Round the push button of a small robot vacuum cleaner, this part shows that the machine is running, and it keeps the button in. Datum: floor and button centre, mm.

- Deck: underside z 58.2, top z 60, opening 33 x 21 with R10 corners.
- Button: body 29.8 x 17.8 at most, sliding down 2.5. Its flange below is 33 x 21, with its top at z 55.7 when out. It needs 0.5 free above that, so that the switch can always latch out.
- Circuit board: top z 46.7, 1.6 thick, with two 1.7 holes at x ±17.9. The lights stand on this board.
- The deck is fitted last, and its position varies slightly against the board.
- 200,000 a year.

The button moves with a switch on the board, so the ring should line up with the board and float in the deck. Two legs stand on the board, each with a 1.5 mm peg through a hole. The collar has 0.25 mm play all round in the deck's opening.

A flange 38.4 x 26.4 mm lies 0.25 mm under the deck, which stops the ring from lifting. Its lower face at z 56.2 traps the button's flange with the 0.5 mm asked for. The legs stand just outside that flange, with 0.4 mm to spare.

Moulded polycarbonate passes the board's light and is tough enough for slim legs 9.5 mm long. A smoked tint keeps the ring dark until it is lit. About 1 mm of it shows round the button, standing 0.2 mm above the deck.

The part in build123d (millimetres):

```python
"""Light ring."""

import math
from build123d import *

WALL = 1.8  # the deck's thickness
DRAFT = 1.0
FINE_DRAFT = 0.5  # posts, ribs and bores
TOP_Z = 60
UNDER_DECK_Z = TOP_Z - WALL
RING_L = 33
RING_W = 21
RING_CORNER = 10
RING_T = 1.35
RING_Z, BUTTON_TOP_Z, BUTTON_T = 56.2, 60.8, 1.6
RING_PLAY = 0.25
RING_LEG_X = 17.9
RING_PEG_D = 1.5
SWITCH_OUT = 12.5
BOARD_T = 1.6
BOARD_TOP_Z = BUTTON_TOP_Z - BUTTON_T - SWITCH_OUT
BOARD_Z = BOARD_TOP_Z - BOARD_T
CUT = Mode.SUBTRACT


def drafted(outline, start, end, draft=DRAFT, mode=Mode.ADD):
    """Extrudes an outline from one height to another; it narrows toward the end by the draft."""
    solids, neutral = [], Plane((0, 0, start), z_dir=(0, 0, end - start))
    for face in outline.faces():
        solid = Solid.extrude(face.moved(Location((0, 0, start))), (0, 0, end - start))
        walls = [wall for wall in solid.faces() if abs(wall.normal_at().Z) < 0.5]
        solids.append(solid.draft(walls, neutral, draft) if draft else solid)
    return add(solids, mode=mode)


def posts(spots, d, wide, narrow, draft=FINE_DRAFT, mode=Mode.ADD):
    """Round posts or holes: d across at the height `narrow`, and wider by the draft at the height `wide`."""
    length = abs(narrow - wide)
    planes = [Plane((x, y, wide), x_dir=(1, 0, 0), z_dir=(0, 0, narrow - wide)) for x, y in spots]
    if not draft:
        return add([Solid.make_cylinder(d / 2, length, plane) for plane in planes], mode=mode)
    return add([Solid.make_cone(d / 2 + length * math.tan(math.radians(draft)), d / 2, length, plane) for plane in planes], mode=mode)


def patch(at, length, width, corner=0.0, rotation=0):
    """A rectangle about a point, with rounded corners if asked."""
    with BuildSketch(mode=Mode.PRIVATE) as outline:
        with Locations(Location(at, rotation)):
            if corner >= min(length, width) / 2:
                SlotOverall(length, width)
            elif corner:
                RectangleRounded(length, width, corner)
            else:
                Rectangle(length, width)
    return outline.sketch


def ring_outline(grow=0.0):
    return patch((0, 0), RING_L + 2 * grow, RING_W + 2 * grow, RING_CORNER + grow)


flange, legs = UNDER_DECK_Z - RING_PLAY, [(side * RING_LEG_X, 0) for side in (-1, 1)]
with BuildPart() as ring:
    drafted(ring_outline(-RING_PLAY), flange, TOP_Z + 0.2, 0)
    chamfer(ring.edges().group_by(Axis.Z)[-1], 0.3)
    drafted(ring_outline(2.7), RING_Z, flange, 0)
    for leg in legs:  # they stand on the board and keep the flange under the deck
        drafted(patch(leg, 2, 3.6), RING_Z, BOARD_TOP_Z, 0.7)
    posts(legs, RING_PEG_D, BOARD_TOP_Z, BOARD_Z, 0)
    posts(legs, RING_PEG_D - 0.6, BOARD_Z, BOARD_Z - 0.52, 30)
    drafted(ring_outline(-RING_T + 0.05), RING_Z, TOP_Z + 1, FINE_DRAFT, CUT)

result = ring.part
```
